- Ten a year are needed of this rotor, which a vibrating tube turns by friction and which carries the motor's output.
- Datum: the tube's end face, on the shaft axis, positive outward.
- Tube: a conical seat 25.5 degrees from the axis, 2.28 mm across at the mouth and 0.4 deep, then a 1.9 bore. Seat load 8 mN. The rotor may sit slightly tilted.
- Ball bearing: inner ring 2.5 bore, 3.7 outside, from 0.2 to 2.0 mm. It must stay free-running and carry push and pull.
- A 1 mm rod comes through the tube and is fastened here. It pulls with up to 20 mN, and passes 1 mN m when the motor is adjusted.
- Holder face at 2.25 mm.
- Output: 1.8 mm plain shaft, at least 7 mm clear of the holder, for a 0.1 g mirror.
- Speed 880 rpm, dry.

Nose, bearing seat and output must run true to each other, so they are one piece, turned from stainless 303 and polished.

The nose is a sphere of 1.2 mm radius, which seats on a full circle even when tilted. It touches the cone at 1.08 mm radius, 0.12 mm inside the mouth. At 2.4 mm across it also passes through the bearing, which goes on from this side up to a 2.9 mm collar. That collar bears on the inner ring only.

The hub is 2.48 h7 and the ring is bonded on, because a press fit would take up the bearing's play. The 1.8 mm shaft runs 8.1 mm beyond the collar, all of it clear of the holder.

The rod goes into a socket of 1.05 × 2.7 mm with a countersunk mouth. At 1 mN m the bond sees 1 N mm / (2π × 0.5² × 2.7) = 0.24 MPa, which is light for an adhesive.

CAD program (CadQuery, mm):

```python
"""Fixed rotor, in one piece with the output shaft. A second rotor, at the tube's other end, slides on the rod. Here the rod is bonded into its socket on the lathe, held true by the tailstock."""

import math
import cadquery as cq

HEAD_L = 14.5
SEAT_W = 1.9
LIP_T = 0.2
BEARING_BORE = 2.5
BEARING_W = 1.8
BALL_SPAN = 10.8  # between the centres of the two ball noses as they lie in the seats
NOSE_BALL_R, NOSE_L = 1.2, 0.9  # spherical nose
HUB_D, HUB_LEAD = BEARING_BORE - 0.02, 0.15  # the inner ring is bonded on, against the collar, since a press would take up the bearing's play
COLLAR_D, COLLAR_T, COLLAR_EDGE = 2.9, 0.5, 0.05
SHAFT_D, SHAFT_L, SHAFT_EDGE = 1.8, 8.1, 0.1
ROD_BORE, BORE_LEAD, SOCKET_L = 1.05, 0.1, 2.7  # the rod's socket
ROTOR_X = BALL_SPAN / 2
NOSE_R = math.sqrt(NOSE_BALL_R**2 - NOSE_L**2)
BEARING_X = HEAD_L / 2 - LIP_T - SEAT_W / 2
HUB_L = BEARING_X + BEARING_W / 2 - ROTOR_X
BACK = HUB_L + COLLAR_T


def rotor_blank():
    """Countersunk spherical nose, hub and collar; the origin is the sphere's centre, 0.4 mm outside the tube's end face, with z outward."""
    mouth = ROD_BORE / 2 + BORE_LEAD
    mid = math.asin(NOSE_L / NOSE_BALL_R) / 2
    return (
        cq.Workplane("XZ")
        .moveTo(NOSE_R, -NOSE_L)
        .threePointArc((NOSE_BALL_R * math.cos(mid), -NOSE_BALL_R * math.sin(mid)), (NOSE_BALL_R, 0))
        .lineTo(HUB_D / 2, HUB_LEAD)
        .lineTo(HUB_D / 2, HUB_L)
        .lineTo(COLLAR_D / 2, HUB_L)
        .lineTo(COLLAR_D / 2, BACK)
        .lineTo(0, BACK)
        .lineTo(0, mouth - NOSE_L)
        .lineTo(mouth, -NOSE_L)
        .close()
        .revolve(360, (0, 0, 0), (0, 1, 0))
        .faces(">Z").edges("%CIRCLE").chamfer(COLLAR_EDGE)
    )


shaft = (
    cq.Workplane("XY", origin=(0, 0, BACK))
    .circle(SHAFT_D / 2)
    .extrude(SHAFT_L)
    .faces(">Z").edges().chamfer(SHAFT_EDGE)
)
socket = cq.Workplane("XY", origin=(0, 0, -NOSE_L)).circle(ROD_BORE / 2).extrude(SOCKET_L)

result = rotor_blank().union(shaft).cut(socket)
```
